The front shell of a small vacuum screwdriver connects a hose to the spindle housing inside it. Fitters remove it for cleaning. All distances run forward from its rear face, which butts against a 25.7 mm collar.

- Housing thread: M18 x 0.5, ahead of 17.8.
- Housing body: 18.75 mm behind 5.2, 18.15 mm from 9.2 forward.
- O-rings, 1 mm cord: groove roots 17.2 at 2.2 and 16.6 at 12.2. The shell is pushed on over them from the front.
- Air groove round the housing: 4.7 to 9.7; M3 hose fitting, -0.6 bar.
- Vent groove round the housing: 15.3 to 17.8; must be open to the outside.
- A 21.4 mm lock ring meets the front at 23.8.
- Tools stand at 30 mm pitch.
- Tightened with the pin spanner that fits the collar's 3.5 mm holes.
- Oily workshop air, frequent handling.
- Yearly need: 600.

Getting past the O-rings undamaged settles the inside. As the shell slides on, its hose port passes over the front O-ring, which stands 18.6 mm across (16.6 + 2). The bore is therefore 18.8 mm at the port, and the ring clears the port's edge. Ahead of it a short cone narrows the bore to 18.2 mm, where that ring seals. A chamfer opening to 19.5 mm leads in the rear ring.

The shell is turned from aluminium 6061 and anodised. Outside it follows an arc from 21.4 mm at the lock ring to 25.7 mm at the collar, so neither joint has a step.

The M3 port has a 5 mm flat face and about 3 mm of thread down to the bore. A 2 mm vent opens over the housing's vent groove. Three 3.5 mm spanner holes lie in scallops at the other quarters; each leaves 1.7 mm of wall, so none breaks into the vacuum.

The model, in OpenSCAD:

```openscad
/*
Nose.

The front face lies at z = 0, z runs to the rear and y is up: a distance forward of the rear face is 23.8 - z.
The Z_... values run rearward from the tool's front end, 30 mm ahead of the nose's front face.
*/

$fn = 96;

NOSE_D = 25.7;
Z_NOSE = 30;
Z_SEAL_LAND = 38.5;  // where the nose's thread and vent give way to its two O-rings
Z_PORT = 46.6;
Z_COLLAR = 53.8;
M3 = [3, 0.5];
NOSE_THREAD = [18, 0.5];  // takes the nose, and the front ring that locks it
QUARTERS = [0, 90, 180, 270];
VENT_D = 2;
VENT_GROOVE_W = 2.5;
Z_FRONT_VENT = Z_SEAL_LAND - VENT_GROOVE_W / 2;
// the nose's bore is stepped, so that the front O-ring passes the port without touching it
FRONT_SEAL_D = 18.2;
REAR_SEAL_D = 18.8;
NOSE_FRONT_D = 21.4;
NOSE_L = Z_COLLAR - Z_NOSE;  // the nose is drawn up against the collar nut
NOSE_THREAD_L = Z_SEAL_LAND - VENT_GROOVE_W - 0.2 - Z_NOSE;
NOSE_HOLES = Z_PORT - Z_NOSE;

// Turned outlines, as points [diameter, z]
NOSE_CURVE = [[NOSE_FRONT_D, 0], [24.5, 10], [NOSE_D, 21]];  // an arc through these
NOSE_CHAMFER = 0.25;
NOSE_END = [[NOSE_D, NOSE_L - NOSE_CHAMFER], [NOSE_D - 2 * NOSE_CHAMFER, NOSE_L]];
THREAD_CHAMFER = 0.2;
NOSE_IN = [
    [NOSE_THREAD[0] + 2 * THREAD_CHAMFER, 0],
    [NOSE_THREAD[0], THREAD_CHAMFER],
    [NOSE_THREAD[0], NOSE_THREAD_L],
    [FRONT_SEAL_D, NOSE_THREAD_L],
    [FRONT_SEAL_D, NOSE_HOLES - 3.2],
    [REAR_SEAL_D, NOSE_HOLES - 2.2],
    [REAR_SEAL_D, NOSE_L - 1],
    [REAR_SEAL_D + 0.7, NOSE_L]
];

// holes for a pin spanner
SPANNER_D = 3.5;
SPANNER_FLOOR = 11.1;
SCALLOP_R = 3;
SCALLOP_SWEEP = 13.5;
SCALLOP_FLOOR = 11.95;
SCALLOP_ANGLE = 45;  // the part of the sweep that spans the nose's wall
// M3 vacuum port in the underside
PORT_FACE_D = 5;
PORT_FACE = 12.45;


// Points [diameter, z] as points [radius, z]
function half_section(points) = [for (p = points) [p[0] / 2, p[1]]];

function reversed(points) = [for (i = [len(points) - 1 : -1 : 0]) points[i]];

// The centre of the circle through three points
function arc_centre(a, b, c) =
    let (d = 2 * (a[0] * (b[1] - c[1]) + b[0] * (c[1] - a[1]) + c[0] * (a[1] - b[1])))
    [
        (a * a * (b[1] - c[1]) + b * b * (c[1] - a[1]) + c * c * (a[1] - b[1])) / d,
        (a * a * (c[0] - b[0]) + b * b * (a[0] - c[0]) + c * c * (b[0] - a[0])) / d
    ];

// A shallow arc from the first of three points, through the second, to the third
function arc(p, steps = 12) =
    let (
        m = arc_centre(p[0], p[1], p[2]),
        r = norm(p[0] - m),
        start = atan2(p[0][1] - m[1], p[0][0] - m[0]),
        end = atan2(p[2][1] - m[1], p[2][0] - m[0])
    )
    [for (i = [0 : steps])
        let (t = start + (end - start) * i / steps)
        m + r * [cos(t), sin(t)]];

// Places its children so that their z looks outward from the axis
module radial(angle, radius, z) {
    rotate([0, 0, angle])
        translate([radius, 0, z])
            rotate([0, 90, 0])
                children();
}

module scallop() {
    rotate([90, 0, 0])
        rotate([0, 0, 270 - SCALLOP_ANGLE / 2])
            rotate_extrude(angle = SCALLOP_ANGLE)
                translate([SCALLOP_SWEEP, 0])
                    circle(r = SCALLOP_R);
}

module nose() {
    difference() {
        rotate_extrude()
            polygon(concat(
                arc(half_section(NOSE_CURVE)),
                half_section(NOSE_END),
                reversed(half_section(NOSE_IN))
            ));

        for (i = [0 : 2]) {
            radial(QUARTERS[i], SCALLOP_FLOOR + SCALLOP_R + SCALLOP_SWEEP, NOSE_HOLES)
                scallop();
            radial(QUARTERS[i], SPANNER_FLOOR, NOSE_HOLES)
                cylinder(d = SPANNER_D, h = 3);
        }

        radial(270, PORT_FACE, NOSE_HOLES) {
            cylinder(d = PORT_FACE_D, h = 3);
            cylinder(d = M3[0], h = 8, center = true);
        }

        radial(270, NOSE_D / 2 - 5, Z_FRONT_VENT - Z_NOSE)
            cylinder(d = VENT_D, h = 5);
    }
}

nose();
```
